This floor parts the 10 kV fuses from the 400 V bars below them in an outdoor substation. Datum: x from the outer face of the cabinet's transformer-side wall, y from the middle, z from the cabinet's lower edge.

- Inner wall faces: x 2 and 398, y ±448. The rear wall's side flanges reach forward to x 372.
- Bare 10 kV links, 25 mm wide, enter at y -130, 60 and 250 through an opening in the front wall between y -278 and 418. Their underside rises at 30° from x -35, z 87. Keep 120 mm of air.
- 400 V terminals stand below, at x 55. No water may run onto them.
- Fitters lay cables by hand through the floor at y -385. A plate with M6 bolts at x 163 and 384 closes that hole from below. A welded wire cover shuts that corner off from the fuses; its walls stand on the floor at x 145 and y -310.
- The side walls have 6.6 mm holes at x 92, z 16.
- On the crane, 19 kN enters each rear corner through two gussets at z 7 and 27, 62 mm long.

400 a year, one each.

The floor has to separate two voltages, keep its distance from bare links and help the rear corners on the crane. I make it from 2 mm DC01, laser-cut and bent, then welded in and powder-coated.

Its front is cut back to x 100 across the links' entry. Run up to the front wall, the floor would come within 93 mm of the links. As cut, the nearest edge is 130 mm away. That edge is a lip 14 mm high, which stops water from running off onto the 400 V terminals. An 8 mm hole at x 72.5, y -385 drains condensed water.

The side flanges are 28 mm high and lie on the cabinet's sides, so the corner gussets can be welded to them. They end at x 370, 2 mm short of the rear wall's flanges.

The hand hole is 197 × 94 mm with 5 mm corner radii. Left sharp, as the laser cuts them, its edges would cut hands and cable sheaths, so they are rounded to 0.5 mm on both faces before coating. Two 8.7 mm holes beside it take M6 clinch nuts, so the closing plate can be bolted from below.

The model, in CadQuery:

```python
"""HV floor. Parts the fuses from the LV bars, and stands back from the bushings behind a lip that keeps water off their terminals."""

import cadquery as cq

BOTH = (-1, 1)
THROUGH = 3000
CLINCH = {5: (6.4, 8.7, 2), 6: (8.7, 11, 4)}  # hole, body, height
CLEAR = {5: 5.5, 6: 6.6, 8: 9, 10: 11, 12: 13.5}
WIDTH = 900
HALF = WIDTH / 2
SHEET, FLANGE = 2, 28
HV_X = 380
HV_DEPTH = 400
HV_Z = 1190
FLOOR_BOLT = (472, 1206)
LEAD_HOLE_Y = -385
WIRE_COVER_X = 525
HAND_HOLE_X, HAND_HOLE_W, HAND_HOLE_LAP = (555, 752), 94, 12  # in the floor under the wire cover
HAND_HOLE_ROUND = 0.5  # on both faces, before coating: spares hands and cable sheaths
DRIP_PLATE_BOLTS = [(x + s * HAND_HOLE_LAP, LEAD_HOLE_Y) for x, s in zip(HAND_HOLE_X, BOTH)]
WEEP_D = 8  # lets out condensed water
HOOD_Y = 70
HOOD_W = 700
HV_FLOOR_X = 480
HV_FLOOR_LIP = 14


def frame_plane(name):
    """A workplane on which the substation's own coordinates hold."""
    return cq.Workplane(name, origin=(-HV_X, 0, -HV_Z))


def block(x0, x1, y, width, z0, z1):
    """A box between these x and z, centred on y."""
    return cq.Workplane(origin=(x0, y, z0)).box(x1 - x0, width, z1 - z0, centered=(False, True, False))


flat, mouth, bend = HALF - 3 * SHEET, HOOD_W / 2 - SHEET, 2 * SHEET

channel_end = HV_DEPTH - FLANGE - SHEET
channel_w = WIDTH - 2 * SHEET
channel = (
    block(bend, channel_end, 0, channel_w, 0, FLANGE)
    .edges("|X and <Z").fillet(2 * SHEET)
    .cut(block(bend, channel_end, 0, channel_w - 2 * SHEET, SHEET, FLANGE).edges("|X and <Z").fillet(SHEET))
)

lip_x = HV_FLOOR_X - HV_X
lip_w = 2 * (mouth - bend)
lip = (
    block(lip_x, lip_x + FLANGE, HOOD_Y, lip_w, 0, HV_FLOOR_LIP)
    .edges("|Y and <X and <Z").fillet(2 * SHEET)
    .cut(
        block(lip_x + SHEET, lip_x + FLANGE, HOOD_Y, lip_w, SHEET, HV_FLOOR_LIP)
        .edges("|Y and <X and <Z").fillet(SHEET)
    )
)

hood_opening = block(0, lip_x + 2 * bend, HOOD_Y, 2 * mouth, -FLANGE, 2 * FLANGE)
floor_bolts = frame_plane("XZ").pushPoints([FLOOR_BOLT]).circle(CLEAR[6] / 2).extrude(THROUGH, both=True)
weep = (
    frame_plane("XY")
    .pushPoints([((HV_X + WIRE_COVER_X) / 2, LEAD_HOLE_Y)])
    .circle(WEEP_D / 2)
    .extrude(THROUGH, both=True)
)
hand_hole = (
    frame_plane("XY")
    .center(sum(HAND_HOLE_X) / 2, LEAD_HOLE_Y)
    .rect(HAND_HOLE_X[1] - HAND_HOLE_X[0], HAND_HOLE_W)
    .extrude(THROUGH, both=True)
    .edges("|Z").fillet(5)
)
round_hand_hole = cq.selectors.BoxSelector(
    (HAND_HOLE_X[0] - HV_X - 1, LEAD_HOLE_Y - HAND_HOLE_W / 2 - 1, -1),
    (HAND_HOLE_X[1] - HV_X + 1, LEAD_HOLE_Y + HAND_HOLE_W / 2 + 1, SHEET + 1),
)
drip_plate_holes = (
    frame_plane("XY").pushPoints(DRIP_PLATE_BOLTS).circle(CLINCH[6][0] / 2).extrude(THROUGH, both=True)
)

result = (
    channel
    .union(block(SHEET, HV_DEPTH - SHEET, 0, 2 * (flat - SHEET), 0, SHEET))
    .cut(hood_opening)
    .union(lip)
    .cut(floor_bolts)
    .cut(weep)
    .cut(hand_hole)
    .edges(round_hand_hole).edges("<Z or >Z").fillet(HAND_HOLE_ROUND)
    .cut(drip_plate_holes)
)
```
